Please design the tray of a freezer box for vials. Measure from the middle of its standing plane.

- 81 vials, 9 x 9 at 14.2 mm, stand with flat 12 mm feet 1.5 mm up. A foot may arrive 2.1 mm off centre.
- A holed deck drops in. Its skirt, 63.2 to 64.65 mm out, rests 14.5 mm up. At mid-front and mid-rear a 21 mm wide lug reaches 65.65 mm out, its flat top 16.9 mm up, and may pull upwards with 47 N.
- The lid's edge, 65.0 to 66.5 mm out, lands 29.5 mm up with 30 N. Its front corners have 3 mm radii, its rear ones 5 mm cuts.
- The lid of the box below has four ribs, 40 x 2.5 x 0.4 mm, centred 60.8 mm out, which must locate the tray.

It sees -196 to 121 °C, and washing water must drain. Yearly need: 200,000. Presses fill at 130 MPa.

PC stays tough in nitrogen vapour and survives the autoclave; at this volume it is injection moulded, with 0.5 degrees of draft.

The wall is 1.2 mm thick, and 1.5 mm in a band at the rim, where it matches the lid's edge. Eight upright ribs, two on each wall, end at 14.5 mm and carry the deck. Two windows, 24 x 3 mm, take the lugs. Their tops are at 17.2 mm, which leaves 0.3 mm for scatter. They cut across the pull, so each needs a slide.

The floor is 1.5 mm thick, with a 0.5 mm deep seat under each vial. Ribs 1 mm wide slope down from the crossings between seats and lead a straying foot in. Seventy-two 3 mm drains each break into two seats.

Underneath, a 124.9 mm square recess, 0.5 mm deep, clears the lower lid's ribs by 0.4 mm at the sides and 0.1 mm in height. Four notches drain it. The gate sits in a dimple under a rib crossing near the middle, which keeps the flow paths even.

CAD program (CadQuery, mm):

```python
"""Base."""

import cadquery as cq
from math import radians, sqrt, tan

SIDE = 133
CORNER_R, LEAST_R = 3, 1  # front corners
CUT, CUT_R = 5, 1.5  # rear corners, which key the deck and the lid
RIM = 29.5  # where the lid lands on the base
WALL = 1.5
DRAFT = 0.5
COUNT = 9
PITCH = 14.2
QUARTER = 2.5 * PITCH  # the ribs that carry the deck lie between the places
BAND, BAND_STEP = 5.5, 0.3
WINDOW_W, WINDOW_H, WINDOW_TOP = 24, 3, 17.2
FOOT, FOOT_R = 0.5, 2  # foot rim
NOTCH_W = 15  # outlets in the foot rim
FLOOR = FOOT + WALL
FLOOR_R = 0.6
SEAT_D, SEAT_DEPTH = 12.7, 0.5
SEAT_Z = FLOOR - SEAT_DEPTH
GUIDE_W, GUIDE_L, GUIDE_H = 1, 14, 3.5
DRAIN_D = 3
POST_W, POST_OUT = 1, 2.5  # ribs that carry the deck
BASE_GATE, BASE_DIMPLE_D, BASE_DIMPLE_DEPTH = (PITCH / 2, PITCH / 2), 5, 0.2
SKIRT_END = 14.5
RIB_W = 2.5
RIB_AT = 60.8
STACK_PLAY = 0.4  # between these ribs and the foot rim of the next box


def lean(height, angle=DRAFT):
    """How far a drafted face moves over a height."""
    return height * tan(radians(angle))


def outline(inset=0):
    """The plan of the box: round front corners, cut rear corners."""
    return (
        cq.Sketch()
        .rect(SIDE - 2 * inset, SIDE - 2 * inset)
        .vertices(">Y")
        .chamfer(CUT - inset * (2 - sqrt(2)))
        .reset()
        .vertices("not <Y")
        .fillet(CUT_R)
        .reset()
        .vertices("<Y")
        .fillet(max(CORNER_R - inset, LEAST_R))
        .reset()
    )


def drafted(inset, wide_z, narrow_z, angle=DRAFT):
    """The plan, extruded with draft from its wide end to its narrow end."""
    return (
        cq.Workplane("XY", origin=(0, 0, wide_z))
        .placeSketch(outline(inset))
        .extrude(narrow_z - wide_z, taper=angle)
    )


def make_guides():
    """Ribs along the lines between the places; each slopes down from a crossing."""
    guide = (
        cq.Workplane("XZ", origin=(0, 0, SEAT_Z))
        .polyline([(-GUIDE_L / 2, 0), (GUIDE_L / 2, 0), (0, GUIDE_H)])
        .close()
        .extrude(GUIDE_W / 2, both=True)
        .val()
    )
    return (
        cq.Workplane("XY")
        .rarray(PITCH, PITCH, COUNT + 1, COUNT - 1)
        .eachpoint(lambda loc: guide.moved(loc), True)
    )


base = (
    drafted(0, RIM, RIM - BAND)
    .union(drafted(BAND_STEP, RIM, 0))
    .faces("<Z")
    .edges()
    .fillet(FLOOR_R)
)

# The hollow has a seat under each place, and leaves guides that lead a leaning vial's foot into it
seat = cq.Solid.makeCone(SEAT_D / 2, SEAT_D / 2 + SEAT_DEPTH, SEAT_DEPTH)
seats = (
    cq.Workplane("XY", origin=(0, 0, SEAT_Z))
    .rarray(PITCH, PITCH, COUNT, COUNT)
    .eachpoint(lambda loc: seat.moved(loc), True)
)
guides = make_guides()
hollow = (
    drafted(WALL, RIM, FLOOR)
    .faces("<Z")
    .edges()
    .fillet(FLOOR_R)
    .union(seats)
    .cut(guides)
    .cut(guides.rotate((0, 0, 0), (0, 0, 1), 90))
)
base = base.cut(hollow)

# Recess inside the foot rim, for the ribs of the lid below; two notches on either side let it drain
recess = 2 * (RIB_AT + STACK_PLAY) + RIB_W
base = base.cut(
    cq.Workplane("XY").rect(recess, recess).extrude(FOOT).edges("|Z").fillet(FOOT_R)
)
base = base.cut(
    cq.Workplane("XY")
    .rarray(SIDE, 2 * QUARTER, 2, 2)
    .rect(NOTCH_W, NOTCH_W)
    .extrude(FOOT)
)

# The gate is sunk in a dimple, under a crossing of the guides
base = base.cut(
    cq.Workplane("XY", origin=(*BASE_GATE, FOOT))
    .circle(BASE_DIMPLE_D / 2)
    .extrude(BASE_DIMPLE_DEPTH)
)

# The drains lie between the vials, and each breaks into the seats before and behind it
base = base.cut(
    cq.Workplane("XY")
    .rarray(PITCH, PITCH, COUNT, COUNT - 1)
    .circle(DRAIN_D / 2)
    .extrude(SEAT_Z + GUIDE_H)
)

# Two ribs on each wall carry the deck
posts = (
    cq.Workplane("XY", origin=(0, 0, FLOOR))
    .rarray(SIDE - 2 * WALL - POST_OUT, 2 * QUARTER, 2, 2)
    .rect(POST_OUT, POST_W + 2 * lean(SKIRT_END - FLOOR))
    .extrude(SKIRT_END - FLOOR, taper=DRAFT)
)
base = base.union(posts).union(posts.rotate((0, 0, 0), (0, 0, 1), 90))

# Windows for the deck's lugs
base = base.cut(
    cq.Workplane("XY", origin=(0, 0, WINDOW_TOP))
    .rect(WINDOW_W, SIDE)
    .extrude(-WINDOW_H)
)

result = base
```
